The display side of our outdoor flowmeter head needs a removable cover with a window, sealed to IP65. Distances run outwards from the shoulder on which the cover stops.

The housing's spigot carries an 86 x 3 O-ring on an 86 mm seat, from 0 to 4 mm, then an M90 x 1.5 male thread to 16 mm. The shoulder is 100 mm across. The display shows 42 x 26 mm, and the screw heads around it reach 22.6 mm.

The window is a glass disc, 87 mm in diameter and 10 mm thick, between two flat gaskets squeezed to 1.2 mm each. A ring with an M90 x 1.5 male thread, 6 mm thick, clamps it from inside. Fitters should be able to loosen a stuck cover with a bar laid across it. The run is 3,000 covers a year.

The glass goes in from behind, so the cover needs no separate frame. Its seat is 35.5 mm from the shoulder. The glass then starts at 24.3 mm, 1.7 mm clear of the screw heads, in an 88.4 mm bore that leaves 0.7 mm round it.

One M90 thread, from 5 to 25 mm, serves both the spigot and the clamping ring. At the mouth a 90.8 mm seat squeezes the O-ring by 20%, behind a chamfered entry.

The sight opening is 58 mm across, against the display's 49 mm diagonal, and flares to 80 mm at the front. A bar fits two slots, 11 mm wide, which leave 3 mm of metal over the glass seat. Forty-eight ribs, 2 mm high, give grip.

Ribs, slots and flare come free in a casting, and 3,000 a year can carry the die. So it is die-cast in A380, with only the bore and the skirt turned. The cover is 44 mm long and 104 mm across.

The model, in build123d:

```python
"""Front cover."""

from collections import namedtuple
from build123d import *

Thread = namedtuple("Thread", "d pitch relief angle", defaults=[60])  # relief: width of the groove at its end
M90 = Thread(90, 1.5, 4)
EDGE = 0.5  # usual chamfer
STOCK = 0.6
BEVEL = 1.2
COVER_D = 104
FRONT_L = 44
SHOULDER_R = 9
SKIRT = 4
RIBS, RIB_W, RIB_H = 48, 4, 2
SIGHT_D = 58
SIGHT_Z = 38
DISH_D = 80
BAR_SLOT = 11
RING_SEAT_D = 90.8
RING_SEAT_L = 5
COVER_BORE = 88.4
GLASS_SEAT = 35.5
FRONT_THREAD = 25


def section(outside, inside=None):
    """Half section between two outlines that run the same way; a third number rounds that corner."""
    points = outside + (inside or [(0, outside[0][1]), (0, outside[-1][1])])[::-1]
    with BuildSketch(Plane.XZ) as sketch:
        with BuildLine():
            Polyline(*dict.fromkeys((p[0] / 2, p[1]) for p in points), close=True)
        make_face()
        for d, z, radius in (p for p in points if len(p) == 3):
            fillet(sketch.vertices().sort_by_distance((d / 2, z))[0], radius)
    return sketch.sketch


def cover_casting(length, floor):
    top_d, core_d, floor_d = COVER_D - 1.5, COVER_D - 2 * RIB_H, COVER_BORE - 3 * STOCK
    with BuildPart() as ribs:
        with BuildSketch(Plane.YZ.offset(DISH_D / 2)):
            Trapezoid(RIB_W, length, 90 - 1, align=(Align.CENTER, Align.MIN))
        extrude(amount=COVER_D)
        revolve(Rot(Z=90) * section([(COVER_D - 0.2, 0), (top_d, length - 0.3, SHOULDER_R), (0, length - 0.3)]), mode=Mode.INTERSECT)
    with BuildPart() as cover:
        revolve(section([(COVER_D + 0.2, -STOCK), (COVER_D - 0.1, SKIRT), (core_d, SKIRT + 1), (top_d - 2 * RIB_H, length, SHOULDER_R), (0, length)]))
        with PolarLocations(0, RIBS, 180 / RIBS):
            add(ribs.part)
        revolve(section([(COVER_BORE - STOCK, -STOCK), (floor_d, floor - BEVEL), (floor_d - 2 * BEVEL, floor)]), mode=Mode.SUBTRACT)
    return cover.part


def bar_slot(floor):
    """Takes a bar across a cover, to undo it."""
    with BuildPart() as slot:
        with BuildSketch(Plane.XY.offset(floor + EDGE)):
            Rectangle(2 * COVER_D, BAR_SLOT)
        extrude(amount=FRONT_L - SIGHT_Z, taper=-3)
    return slot.part


def front_cover_casting():
    with BuildPart() as cover:
        add(cover_casting(FRONT_L, GLASS_SEAT - STOCK))
        revolve(section([(SIGHT_D - 0.4, GLASS_SEAT - 1), (SIGHT_D, SIGHT_Z), (DISH_D, FRONT_L)]), mode=Mode.SUBTRACT)
        add(bar_slot(SIGHT_Z), mode=Mode.SUBTRACT)
    return cover.part


def cover_bore(thread, floor):
    return [(RING_SEAT_D + 1, 0), (RING_SEAT_D, 0.8), (RING_SEAT_D, RING_SEAT_L), (M90.d, RING_SEAT_L), (M90.d, thread), (COVER_BORE, thread), (COVER_BORE, floor)]


COVER_SKIRT = [(COVER_D - 2, 0), (COVER_D - 1, EDGE), (COVER_D - 1, SKIRT - 1), (COVER_D + 2, SKIRT - 1)]
FRONT_BORE = cover_bore(FRONT_THREAD, GLASS_SEAT) + [(SIGHT_D - 1, GLASS_SEAT)]

with BuildPart() as cover:
    add(front_cover_casting())
    revolve(section(COVER_SKIRT + [(COVER_D + 2, FRONT_L + 1)]), mode=Mode.INTERSECT)
    revolve(section(FRONT_BORE), mode=Mode.SUBTRACT)

result = cover.part
```
